A rack drawer is kept shut by a spring pin in its lid. The pin needs something on the fixed left side rail to latch into. Datum: a countersunk M3 clearance hole in the rail's web; sizes run from the web's inner face (off), forward and up.

- Rail: a channel 39.5 mm high inside, centred on the hole, with 1.5 mm inside bend radii.
- Pin: 5 mm diameter, nose rounded to 2 mm, axis 10.5 forward and 11.75 up when the drawer is home. Its nose stands 2 mm off the web, or 9 mm when drawn back.
- Pushing the drawer home must press the pin in without a hand on the release. Its spring gives 5.7 to 8.5 N.
- A lid up to 5 mm ajar must latch too, and then be able to close.
- Room: the slide ends 13 mm behind the hole, but its middle member runs forward past the hole as the drawer opens, 6.5 mm off the web; the front face is 21 mm in front of it; the lid passes 7 mm off the web.
- Pull on the latched pin: 150 N forward.
- 2,000 a year.

This is a small solid block with a ramp and a groove, so I saw it from S235 flat bar and mill it, then blacken it. It is 30 mm long and 6 mm thick, 0.5 mm clear of the slide's middle member and 1 mm clear of the lid.

A single M3 thread holds it. The pull acts 11.75 mm above that screw and would turn the block, so its ends reach to 0.35 mm from the rail's flanges, which key it. The ends are bevelled by 14° to clear the rail's inside radii.

The front ramp rises at 25° from 1.8 mm off the web, just under the pin's nose at 2 mm. The groove is 6 mm wide and 4.6 mm deep, which leaves the nose 0.6 mm clear of its floor. It runs out at the top, so a lid that latches ajar can still close.

The ramp cuts 0.7 mm off the groove's front wall. The pin therefore overlaps it by 3.3 mm, not 4. The rounded nose takes 2 mm of that, so 1.3 mm of straight flank bears the pull.

CAD program (CadQuery, mm):

```python
"""Strike. The lock pin rides up its greased ramp and drops into the groove, which runs upward for a lid that is ajar.
The screw lies on the z axis, which points off the web; y points forward and x down. The rail's flanges key the bevelled ends."""

import math
import cadquery as cq

DEPTH = 471
HEIGHT = 42.5
MID = HEIGHT / 2
STRIKE, STRIKE_SCREW_Y, STRIKE_BEVEL = (38.8, 30, 6), 450, 14
RAMP, RAMP_ANGLE, STRIKE_GROOVE = 4.2, 25, (6, 4.6)
HINGE_Y = 128
HINGE_Z = 33
PIN_Y = 332.5
STRIKE_PIN = (MID - HINGE_Z, HINGE_Y + PIN_Y - STRIKE_SCREW_Y)

width, length, thick = STRIKE
end = DEPTH - STRIKE_SCREW_Y
bottom = width - 2 * thick * math.tan(math.radians(STRIKE_BEVEL))
ramp_length = RAMP / math.tan(math.radians(RAMP_ANGLE))

strike = (
    cq.Workplane("XZ", origin=(0, end, 0))
    .polyline([(-bottom / 2, 0), (bottom / 2, 0), (width / 2, thick), (-width / 2, thick)])
    .close()
    .extrude(length)
)
ramp = (
    cq.Workplane("YZ")
    .polyline([(end - ramp_length, thick), (end, thick - RAMP), (end, thick)])
    .close()
    .extrude(width, both=True)
)
groove = (
    cq.Workplane("XY", origin=(0, 0, thick))
    .center(STRIKE_PIN[0] - width / 2, STRIKE_PIN[1])
    .slot2D(width + STRIKE_GROOVE[0], STRIKE_GROOVE[0])
    .extrude(-STRIKE_GROOVE[1])
)
screw_hole = cq.Workplane("XY").circle(3 / 2).extrude(thick)

result = strike.cut(ramp).cut(groove).cut(screw_hole)
```
